A hollow robot joint needs a motor shaft that drives a strain-wave gear at 3,600 rpm with up to 1.34 N m, while a 10 mm cable tube, which turns only slowly, passes through it. From its front end it carries a 15 x 24 x 5 bearing at 0 to 5 mm, the gear's wave generator at 6 to 13.3 (17 mm bore with a flat 8 mm from the axis), a bonded motor rotor at 15.6 to 31 (17 mm bore), a second such bearing at 31.6 to 36.6, and a brake star and encoder ring on 15 mm up to 42.4. A 1 mm wall with a 19.4 mm hole, at 14 to 15, parts the greased gear from the motor. Two joints in each robot use it, 120 a year, in damp surroundings.

Everything sits on one axis and at high speed, so I turn the shaft in one piece and grind its seats. The cable tube sets the bore: 11 mm leaves 0.5 mm all round. The bearings set the ends at 15 mm, and the wall there is 2 mm. 1.34 N m on that section makes only 3 MPa of shear, so stiffness and fits matter, not strength.

Between the bearings the shaft is 17 mm. The steps make the shoulders for both bearings, and a flat drives the wave generator, so its torque doesn't hang on adhesive alone.

A 19 mm flange, 2.3 thick, separates generator and rotor and gives each a stop. It also runs in the wall's 19.4 mm hole, with 0.2 mm all round, and so keeps the gear's grease out of the motor. 303 stainless cuts cleanly, and its ground seats need no coating against the damp.

The part in CadQuery (millimetres):

```python
"""Large rotor shaft. Its front end is up, at z = -27.9; the brief's distances run down from there."""

import cadquery as cq

BEARING = (30, 55, 10)
GEAR_W = 7.5
CUP_L = 24
STATOR_L = 19
SINK = 3
BRAKE_L = 2.8
BEARING_TOP = -3.8
CUP_BOSS = 3.6
CUP_NUT_GAP = 1
ROTOR_BEARING = (15, 24, 5)
SHAFT_BORE = 11
SHAFT_COLLAR = 17
SHAFT_FLANGE = 19
SHAFT_FLAT = 8
GREASE_WALL = 1.5
LEAD_ROOM = 0.6
END_PLATE_T = 5.3
SHAFT_END = -2

# The heights at which the parts of a module end.
bearing = BEARING_TOP - BEARING[2]
gear = bearing - CUP_BOSS - CUP_L
gear_top = gear + GEAR_W
stator = gear - GREASE_WALL
end = stator - STATOR_L + SINK - LEAD_ROOM - 0.7
brake = end - END_PLATE_T - BRAKE_L

r, bore = ROTOR_BEARING[0] / 2 + 0.005, SHAFT_BORE / 2
low, shoulder, seat, flange = brake + SHAFT_END, gear_top + CUP_NUT_GAP, SHAFT_COLLAR / 2, SHAFT_FLANGE / 2
top = shoulder + ROTOR_BEARING[2]

shaft = (
    cq.Workplane("XZ")
    .polyline([
        (bore, top), (r - 0.4, top), (r, top - 0.4), (r, shoulder),
        (seat - 0.3, shoulder), (seat, shoulder - 0.3), (seat, gear + 0.2),
        (flange, gear + 0.2), (flange, stator - 0.6),
        (seat, stator - 0.6), (seat, end + 1), (seat - 0.3, end + 0.7),
        (r, end + 0.7), (r, low + 0.4), (r - 0.4, low), (bore, low),
    ])
    .close()
    .revolve(360, (0, 0), (0, 1))
)
flat = (
    cq.Workplane("XY", origin=(SHAFT_FLAT, -r, gear + 0.2))
    .box(flange - SHAFT_FLAT, 2 * r, shoulder - (gear + 0.2), centered=False)
)

result = shaft.cut(flat)
```
